Between a walkway's toe board and its handrail, uprights at a pitch of 300 mm fill the railing, with a stanchion in place of every seventh; this part supplies the two uprights before a stanchion and the three after it. Heights count from the tread's underside: the toe board ends at 70, and the handrail is a channel open below, 32 wide inside, from 955 to 991. The toe board's inner face is flush with the inside of the channel's outer flange, the stanchion stands outside both, people lean on the railing and hold it, and 780 are needed a year.

Five loose uprights would mean five pieces to cut, set out and hold for welding. One bar bent to and fro brings them at the right pitch. It is S235 square bar of 16, painted after welding.

The bar crosses over at 965, inside the handrail's channel, and at 55, behind the toe board, so the crossings are hidden from outside. Its flat side touches both flush faces, where it is welded. One of the lower crossings is 600 long instead of 300 and passes behind the stanchion, which serves as the missing upright.

Five uprights of 910 and 1,500 of crossings, less 103 saved at the eight bends, take 5,947 of bar. That just fits a usual 6 m length, and a sixth upright would not. The bends have a radius of 30 at the bar's middle.

The same piece turned end for end serves where three uprights come first. The gaps are 284 wide, which is too coarse for uprights alone: for machine walkways ISO 14122-3 allows 180 between uprights that stand in for a knee rail, and these exceed it by 104. So the railing needs a knee rail of the same bar, welded across the uprights' inner faces with its middle at 512; it leaves 434 below and 435 above, where 500 is allowed. It must run on past this part, since the gap to the next one is 284 too, so it is a piece of its own, asked of the handrail's designer in 6 m lengths welded end to end. The uprights are straight at that height and their inner faces lie in one plane, so this part takes the rail as it is. The handrail is too low as well: its top is at 995, which is 991 above the tread of 4, and the same standard asks for 1,100. Its designer is also asked for a second rail above it, with its top at 1,104 or higher, and the stanchions' designer for stanchions long enough to carry that; the uprights can stay as they are. The model still lacks the knee rail, the second rail and the longer stanchions, and the railing isn't to be made without them. Stricter railing rules would still need a closer pitch.

The part in CadQuery (millimetres):

```python
"""Bridge balusters."""

import cadquery as cq

STANCHION_PITCH = 2100
BALUSTER, BALUSTER_BEND, BALUSTER_ZS, BAY_GAPS = 16, 30, (55, 965), 7
BALUSTER_PITCH = STANCHION_PITCH / BAY_GAPS
BALUSTER_STEPS = {"Bay balusters": (1, 1, 1, 1), "Post balusters": (2, 1, 1, 1), "Bridge balusters": (1, 2, 1, 1), "Landing balusters": (1, 1, 1), "Infeed balusters": (1, 1)}


def baluster_run(kind):
    """One bar gives up to five balusters, with a double step past a stanchion; handrail and toe board hide its crossings"""
    steps = BALUSTER_STEPS[kind]
    return [(0, (sum(steps[:k]) - sum(steps) / 2) * BALUSTER_PITCH, z) for k in range(len(steps) + 1) for z in sorted(BALUSTER_ZS, reverse=bool(k % 2))]


kind = "Bridge balusters"

corners = baluster_run(kind)
path = cq.Wire.makePolygon([cq.Vector(*p) for p in corners]).fillet(BALUSTER_BEND)

result = (
    cq.Workplane("XY", origin=corners[0])
    .rect(BALUSTER, BALUSTER)
    .sweep(path, transition="transformed")
)
```
